Two pivot hubs have to be tied together into one rigid link of a robot arm's linkage. The hubs are steel tubes, 95 mm outside and 150 mm long, with parallel axes 275 mm apart. Two of these parts do it, one near each end of the hubs, so 240 a year.

The link works in push and pull only. In the worst case, a jammed lift drive, each part carries 21 kN along the line between the axes. The cheeks of a fork pass 5 mm beyond the hubs' ends, so nothing may stand out past the hubs. The bearing seats in the hubs are finished after the link is joined up.

With the load straight along the link, a flat plate is enough. I cut it by laser from 8 mm S355: two rounds of 62 mm radius, joined by straight flanks, with a 95.4 mm hole at each end, 275 mm apart. The 0.4 mm of room lets the hubs slide in, and the weld closes it.

Between the hubs the plate is 124 mm wide, so 21 kN gives 21,000 / (124 x 8) = 21 MPa. The weakest place is beside a hole, where 14.3 mm is left on either side. Even if the hub gave no help, the stress there would be 21,000 / (2 x 14.3 x 8) = 92 MPa.

The holes are left as cut. Welding moves the hubs a little, and the bearing seats bored afterwards set the true distance. Plain flat plates can also be set in from the hubs' ends, which keeps the welds clear of the fork.

The part in OpenSCAD (millimetres):

```openscad
// Link plate.

$fn = 192;

RATIO = 6;
FOREARM = 1375;
LINK = FOREARM / (RATIO - 1);
HUB_D = 95;
LINK_R = 62;
LINK_T = 8;

// Drawn as (x, z); thickness runs toward -y.
rotate([90, 0, 0])
    linear_extrude(LINK_T)
        difference() {
            hull()
                for (x = [0, LINK])
                    translate([x, 0]) circle(LINK_R);
            for (x = [0, LINK])
                translate([x, 0]) circle(d = HUB_D + 0.4);
        }
```
